Design the levelling foot for a counter urn's leg. Heights are from the counter with the urn at its lowest. The leg ends at 19 mm and has an M18 × 1.5 internal thread from there up to 39 mm. A screw head hangs inside the leg down to 44 mm. A rubber pad, 25 mm across and 2 mm thick, is glued underneath and stands on the counter. Staff turn the foot by hand to raise a corner by up to 10 mm. A full urn weighs 1,440 N, and on an uneven counter one foot can carry half of it, 720 N. Counters are wiped wet every day. Each urn has four feet; plan for 6,000 a year.

At 6,000 a year a die casting pays, and zinc casts this shape close to size. Only the stem is turned and threaded, and nickel plating protects it from wet cloths.

The stem reaches 37 mm, so 18 mm is engaged at the lowest setting and 8 mm with the foot 10 mm out. It also stays 7 mm below the screw head. A disc 33 mm across gives fingers a grip and covers the pad.

The stem is hollow from the top, 11 mm wide at the bottom and 12.4 mm at the mouth. This keeps the threaded wall near 3 mm and gives the core its draft. At the thread's root the thinnest ring is about 84 mm², so 720 N makes 9 MPa.

The model, in CadQuery:

```python
"""Foot."""

import cadquery as cq

PAD_H = 2
FOOT_THREAD, FOOT_TOP = (18, 1.5), 37


def outline(*corners):
    """A sketch through corners (u, v), or (u, v, radius) where one is rounded."""
    points = [corner[:2] for corner in corners]
    sketch = cq.Sketch().polygon(points + points[:1])
    for u, v, radius in (corner for corner in corners if len(corner) == 3):
        sketch = sketch.reset().vertices(cq.NearestToPointSelector((u, v, 0))).fillet(radius)
    return sketch.reset()


stock = 0

r = FOOT_THREAD[0] / 2
profile = outline((0, PAD_H), (16.5, PAD_H), (16.4, 5.5, 1.2), (r + 0.8, 6, 2.5), (r + 0.7, 11), (r + 1.5 * stock, 11), (r + stock, FOOT_TOP - 1),
                  (r - 1 + stock, FOOT_TOP), (6.2, FOOT_TOP), (5.5, 5.5, 1.5), (0, 5.5))

result = cq.Workplane("XZ").placeSketch(profile).revolve(360, (0, 0, 0), (0, 1, 0))
```
